- Closes the open end of a steel box beam on a warehouse clamp, so that dust, water and fingers stay out.
- Beam: 80 × 120 mm outside, 8 mm wall, outer corners rounded to 12 mm, end sawn square.
- It must add nothing to the beam's outline, since arms swing close beside it.
- No load but knocks from pallets and cases.
- It stays on for the life of the beam and is painted with it.
- 90 a year.

A cap that is never removed is best welded, so it is a flat plate of the beam's own kind of steel, S355, cut by laser. It lies on the sawn end and measures 76 × 116 mm, 2 mm inside the beam's edge all round. That step gives a fillet weld its seat, and the bead stays within the beam's outline without grinding. The corners are rounded to 10 mm, which keeps the step even round the beam's 12 mm corners.

The plate is 6 mm thick. It overlaps the 8 mm wall by 6 mm on every side, so it cannot fall into the beam while it is tacked.

The model, in CadQuery:

```python
"""Beam cap."""

import cadquery as cq

BEAM_W = 80
BEAM_H = 120
BEAM_R = 12
END_CAP_T = 6

result = (
    cq.Workplane("XY")
    .rect(BEAM_W - 4, BEAM_H - 4)
    .extrude(END_CAP_T)
    .edges("|Z")
    .fillet(BEAM_R - 2)
)
```
